The control panel of a bench titrator slopes toward the user. This shell closes the space beneath it, which holds electronics and is joined to the mains compartment. Dimensions in mm: x right from the middle, y back from the rear joint, z above the bench.

- Rear housing: butts at y 0. Its sides are 296.4 apart at z 4 and 299.5 at z 122.
- Panel: its lower edge lies in a plane through z 121.7 at y 0, falling forward at 25°. It ends at y −117 in the middle and −95 at the sides.
- Two panel bosses end at x ±35, y −98.5, z 68, square to the slope. They take 2.9 screws from below.
- Chassis: front edge at y −35, underside at z 11, M4 screws at (±100, −22).
- Two feet, 16 across, at (±138, −26) under z 4. Each bears about 25 N.
- Wiped with ethanol.
- Output is 1,500 a year for five years.

The shell has a floor, two sides and a curved underside that rises to the panel's lip. With 7,500 to make, injection moulding pays. The material is flame-retardant ABS because the space is open to the mains compartment. Floor and sides are 3 mm thick.

The floor runs forward to y −40, which takes in the feet, whose front edges are at −34, and the chassis at −35. Two bosses raise the chassis to z 11, and its M4 screws pass up through them.

The panel's screws are hidden in two pockets under the lip. Each ends in a 2.5 mm seat parallel to the panel, so the screw head bears flat. The mould opens straight down, but the screwdriver leans 25°. I therefore make each pocket about 7 mm wide and 14 mm long, with the extra length toward the rear, where the driver comes in. The 3.2 mm screw holes lean as well, so they are drilled after moulding. The open back has upright edges and needs a slide.

The part in build123d (millimetres):

```python
"""Front shell."""

from functools import cache
from math import cos, radians, sin, tan
from build123d import *

HALF, DEPTH, FLOOR, WALL, DRAFT = 150, 192, 4, 3, 0.75
FILLET = 1.5
THIN_FILLET = 1.2
SLOPE, FASCIA_TOP, FASCIA_SKIRT, CHIN_Y = 25, 136, 13, -40
LIP = [(0, -129), (35, -127.2), (70, -121.8), (105, -112.5), (130, -105.6), (143, -105), (156, -105)]  # x, and down the slope
FASCIA_SCREWS, FASCIA_SEAT = [(-35, -118), (35, -118)], 20  # under the lip
FACE = Location((0, 0, FASCIA_TOP), (SLOPE, 0, 0))
CHASSIS_Z = 11
CHASSIS_SCREWS = [(x, y) for x in (-100, 100) for y in (-22, 14, 172)]
THIN = 2.5
SUB = Mode.SUBTRACT


def turned(profile):
    """A body of revolution from (r, z) points; a third number rounds that corner."""
    with BuildPart() as body:
        with BuildSketch(Plane.XZ) as section:
            Polygon(*[p[:2] for p in profile], align=None)
            for r, z, radius in [p for p in profile if len(p) == 3]:
                fillet(section.vertices().sort_by_distance((r, z))[0], radius)
        revolve(axis=Axis.Z)
    return body.part


def solid(profile):
    return turned([(0, profile[0][1]), *profile, (0, profile[-1][1])])


def cone(r, z0, z1, draft=0.0):
    """Radius r at z0, narrowing toward z1 by the draft."""
    return solid([(r, z0), (r - abs(z1 - z0) * tan(radians(draft)), z1)])


def slab(x0, x1, y0, y1, z0, z1, draft=0.0, r=0):
    """A block with these sides at z0, narrowing toward z1 by the draft."""
    with BuildPart() as body:
        with BuildSketch(Plane.XY.offset(z0)), Locations(((x0 + x1) / 2, (y0 + y1) / 2)):
            RectangleRounded(x1 - x0, y1 - y0, r) if r else Rectangle(x1 - x0, y1 - y0)
        extrude(amount=z1 - z0, taper=draft)
    return body.part


def eased(room, r, mouth):
    """The room in a moulding with its sharp corners rounded, but for those at the height of its mouth."""
    corners = []
    for edge in room.edges():
        point = edge @ 0.5
        normals = [face.normal_at(point) for face in room.faces() if edge in face.edges()]
        if abs(point.Z - mouth) > 0.1 and normals[0].get_angle(normals[-1]) > 45 and not room.is_inside(point + (normals[0] - normals[-1]) * 0.1):
            corners.append(edge)
    return room.fillet(r, corners)


def tub(inset, low):
    lean = 30 * tan(radians(DRAFT))
    return slab(inset - HALF - lean, HALF + lean - inset, -HALF, DEPTH + lean - inset, 170, low, DRAFT)


@cache
def nose(inset):
    """The bowed lip and the hollow chin under it."""
    with BuildPart() as body:
        for x, v in [(-x, v) for x, v in LIP[:0:-1]] + LIP:
            y, z = v * cos(radians(SLOPE)), FASCIA_TOP + v * sin(radians(SLOPE))
            lip, foot = Vector(y + 0.3 + inset, z - 19 + inset / 2), Vector(CHIN_Y + 0.6 * inset, FLOOR + inset)
            with BuildSketch(Plane.YZ.offset(x)):
                with BuildLine():
                    SagittaArc(lip, foot, 6.5 + inset / 5)
                    Polyline(foot, (20, foot.Y), (20, 160), (lip.X - (160 - lip.Y) * tan(radians(1)), 160), lip)
                make_face()
        loft()
    return body.part


def screw_pocket(at, grow):
    """The room under the lip for a fascia screw and its driver or, grown, the wall round it."""
    x, y, z = (FACE * Pos(*at, -FASCIA_SEAT - THIN)).position
    with BuildPart() as pocket:
        add(slab(x - 3.4 - grow, x + 3.4 + grow, y - 3.4 - grow, y + 11 + grow, z + 12, z - 25, -0.6, 3.3 + grow))
        split(bisect_by=Plane(FACE).offset(grow - FASCIA_SEAT - THIN), keep=Keep.BOTTOM)
    return pocket.part


drilled = True

room = eased(nose(WALL) & tub(WALL, 0), FILLET, 160) - [screw_pocket(p, THIN) for p in FASCIA_SCREWS]
with BuildPart() as shell:
    add(nose(0) & tub(0, 0))
    split(bisect_by=Plane.XZ)
    split(bisect_by=Plane(FACE).offset(-FASCIA_SKIRT), keep=Keep.BOTTOM)
    add(eased(room, THIN_FILLET, 160), mode=SUB)
    with Locations([p for p in CHASSIS_SCREWS if p[1] < 0]):
        add(cone(4.5, FLOOR + WALL - 1, CHASSIS_Z, 1))
        add(cone(2.4, CHASSIS_Z, 0, 1), mode=SUB)
    for p in FASCIA_SCREWS:
        add(eased(screw_pocket(p, 0), 0.6, 0), mode=SUB)
        if drilled:
            add(FACE * Pos(p) * cone(1.6, -FASCIA_SEAT - THIN - 1, -FASCIA_SEAT + 1), mode=SUB)

result = shell.part
```
